- Stops air that a fan has blown out from slipping back past its right side.
- Datum: x case mid-width, z case underside; mm.
- Fan: outlet face 40 × 40, centre x −2, z 20, bore 38. No screws in its right-hand holes.
- Case: right wall's inner face at x 24.45, floor at z 0.8, cover at z 39.2, bends of 0.8 inside radius. A lip lines the right wall up to z 7.5.
- Two mains wires, 2.2 thick, pass at x 21.5, z 22.9 and 25.1. Two thin wires pass at x 21.8 to 23.6, z 4.5 to 6.2.
- The wires are already in place when it is fitted.
- Load: the fan's pressure, 600 Pa at most. Air up to 65 °C; flame class V-0.
- 50,000 a year.

The gap is 6.45 mm wide and as high as the case, roughly 240 mm², so it is worth shutting. At 600 Pa the push on it is only 0.14 N. A flat piece of self-adhesive PC V0 film, 0.4 mm thick, is enough, cut on a steel-rule die and stuck to the fan's outlet face.

It reaches inward to x 8, well past the fan's edge. The film sticks on the frame's two right-hand corners, above and below the bore, where the frame is broad. The bore itself is cut out.

On the right it stops 0.2 mm short of the wall. A notch open to that side lets the film pass over the mains wires, with 0.2 mm round them. Between notch and bore 3.2 mm of film remains. The lower corner is cut away up to z 7.7, for the lip and the thin wires. The film is no full seal: it also stops 0.8 mm short of floor and cover, and in all about 40 mm² stays open round it and the wires, a sixth of the gap.

CAD program (FreeCAD, mm):

```python
"""Fan baffle. Stuck on the fan's outlet face, so that little air comes back through the gap beside it."""

import FreeCAD as App
import Part
from FreeCAD import Vector

W = 50.5
H = 40
T, R = 0.8, 0.8  # sheet, inside bend radius
BEND = T + R
INNER = W / 2 - T  # inside of the side walls
PLAY = 0.2
LIP_H = 7.5
MAINS_WIRE = 2.2
FAN_X = -2
FAN_S = 40
FAN_BORE = 38
FILM = 0.4
LINER_X = (-INNER, 21.8)
MAINS_LANE = (21.5, 24)

left, right, notch = FAN_X + FAN_S / 4, INNER - PLAY, MAINS_LANE[0] - MAINS_WIRE / 2 - PLAY
outline = [(left, BEND), (LINER_X[1] - PLAY, BEND), (LINER_X[1] - PLAY, LIP_H + PLAY), (right, LIP_H + PLAY),
           (right, H - BEND), (left, H - BEND)]  # the two thin wires pass at the foot
wire = Part.makePolygon([Vector(x, 0, z) for x, z in outline + outline[:1]])
baffle = Part.Face(wire).extrude(Vector(0, -FILM, 0))

bore = Part.makeCylinder(FAN_BORE / 2, 3 * FILM, Vector(FAN_X, FILM, H / 2), Vector(0, -1, 0))
mains = Part.makeBox(W, 3 * FILM, 2 * (MAINS_WIRE + PLAY),
                     Vector(notch, -2 * FILM, MAINS_LANE[1] - MAINS_WIRE - PLAY))
baffle = baffle.cut(bore).cut(mains)

result = baffle
Part.show(result)
```
